We need a removable side cover for the right of a laser cutter's bed. One person takes it off for service, so keep it below 20 kg.

Distances run back from the machine's front, heights from the floor. The front cover ends at 215 mm and the next side panel starts at 2205 mm. The uprights behind have M5 threads at 227, 408, 432, 1188, 1212 and 2193 mm, each at heights 290 and 630. A bonded aluminium angle finishes the top edge at height 737.

Two things stay in place when the panel comes off: a cable tray whose upper edge is at height 250, and a 120 mm square bracket tube that sticks out through the side, centred at 303 mm and height 215. Our press brake folds 1.25 m at most. We build 200 machines a year.

At almost 2 m this panel is too long for the brake, so it stays flat: 2 mm DC01, laser cut to 1988 x 486 mm. The bonded angle stiffens its top edge in place of a fold. The sheet weighs 1.988 x 0.486 x 2 x 7.85 = 15.2 kg, and the angle of 35 x 25 x 3 mm, which comes off with it, 0.9 kg. That makes 16 kg, within one person's limit.

The lower edge lies at height 251, 1 mm above the tray, so the tray's screws can stay in. The bracket tube reaches up to 275 mm and would block the panel. A notch 122 mm wide, open at the bottom and reaching up to 276 mm, clears it by 1 mm, so the panel lifts off over the bracket.

Twelve 5.5 mm holes match the uprights' threads. The rear edge stops at 2204 mm, for a 1 mm joint with the next panel. The front edge starts at 216 mm, for the same joint with the front cover: at 215 mm it would lie hard against that cover, with no room for tolerance and paint. The angle needs this joint too, so its designer is asked to start it at 216 mm and make it 1988 mm long, 1 mm shorter than now.

CAD program (build123d, mm):

```python
"""Right front panel."""

from functools import cache
from build123d import *

RIGHT = (1, 0, 0)
CUT = Mode.SUBTRACT


def pair(half, middle=0):
    return [middle - half, middle + half]


def grid(*axes):
    """All points with these x, y and z; each is a number or a list."""
    xs, ys, zs = (a if isinstance(a, (list, tuple)) else [a] for a in axes)
    return [(x, y, z) for x in xs for y in ys for z in zs]


CLEAR = {3: 3.4, 4: 4.5, 5: 5.5, 6: 6.6, 8: 9, 10: 11}
SKIN = 2
TOP = 740
SKIRT = 100
CHORD_X = 975
CHORD_W = 200
CHORD_OUT = CHORD_X + CHORD_W / 2
UPRIGHT = 50
UPRIGHT_HOLES = 12
TRAY_ROW = 232
PANEL_ROW = 290
TOP_ROW = 630
SIDE_X = CHORD_OUT + UPRIGHT  # inside of the side panels
NOSE_D = 215
SEAM_Y, SIDE_END = 2205, 4245
UPRIGHT_Y = {-1: (NOSE_D, 1200, SEAM_Y, 3225, SIDE_END), 1: (NOSE_D, 420, 1200, SEAM_Y, 3225, 4020, SIDE_END)}
TRIM = (35, 25, 3)
Y_TRAY_H = 40
Y_TRAY_Z = 210
SKIRT_TOP = Y_TRAY_Z + Y_TRAY_H  # the right panels part behind the tray's edge
CONSOLE_AT = (1563, 303, 325)
BRACKET = 120
LINK_Z = -110


def facing(points, way, lift=0):
    """Places at the points, lifted along the way, with their z pointing that way."""
    return [Plane(Vector(p) + Vector(way) * lift, z_dir=way).location for p in points]


def slab(xs, ys, zs, mode=Mode.ADD):
    """A box between two values on each axis."""
    with Locations(tuple(sum(span) / 2 for span in (xs, ys, zs))):
        Box(*(abs(b - a) for a, b in (xs, ys, zs)), mode=mode)


def drill(points, way, d, depth):
    """Holes into a face that looks that way."""
    with Locations(*facing(points, way)):
        Cylinder(d / 2, depth, align=(Align.CENTER, Align.CENTER, Align.MAX), mode=CUT)


def at(points, **moved):
    """The same pattern on another face."""
    return [(moved.get("x", x), moved.get("y", y), moved.get("z", z)) for x, y, z in points]


def outline(points):
    """A sketch through the points; a third number rounds that corner."""
    face = Face(Wire.make_polygon([p[:2] for p in points]))
    for p in points:
        if len(p) == 3 and p[2] > 0:
            face = face.fillet_2d(p[2], [face.vertices().sort_by_distance((p[0], p[1], 0))[0]])
    return face if face.normal_at().Z > 0 else -face


def along_x(section, x0, x1, mode=Mode.ADD):
    """Extrudes a section in y and z."""
    extrude(Plane.YZ.offset(x0) * section, x1 - x0, dir=RIGHT, mode=mode)


def window(us, vs, r=5):
    (u0, u1), (v0, v1) = us, vs
    return outline([(u0, v0, r), (u1, v0, r), (u1, v1, r), (u0, v1, r)])


SKIN_X = SIDE_X + SKIN


def side_holes(side, y0, y1, levels=(TRAY_ROW, TOP_ROW)):
    return grid(side * SKIN_X, [y for middle in UPRIGHT_Y[side] for y in pair(UPRIGHT_HOLES, middle) if y0 < y < y1], levels)


SIDE_Z = (SKIRT + TRIM[2], TOP - TRIM[2])
PANEL_Z, PANEL_ROWS = {-1: SIDE_Z, 1: (SKIRT_TOP + 1, SIDE_Z[1])}, {-1: (TRAY_ROW, TOP_ROW), 1: (PANEL_ROW, TOP_ROW)}
BRACKET_NOTCH = (pair(BRACKET / 2 + 1, CONSOLE_AT[1]), pair(BRACKET / 2 + 1, CONSOLE_AT[2] + LINK_Z))


def side_panel(side, y0, y1, zs, levels, *notches):
    with BuildPart() as panel:
        slab(pair(SKIN / 2), (y0, y1 - 1), zs)
        drill(at(side_holes(side, y0, y1, levels), x=SKIN / 2), RIGHT, CLEAR[5], SKIN)
        for notch in notches:
            along_x(window(*notch), -SKIN, SKIN, CUT)
    return panel.part


@cache
def make_right_front_panel():
    """Lifts off over the bracket tube, while the cable tray stays in place."""
    return side_panel(1, NOSE_D + 1, SEAM_Y, PANEL_Z[1], PANEL_ROWS[1], BRACKET_NOTCH)  # a joint of 1 with the front cover


result = make_right_front_panel()
```
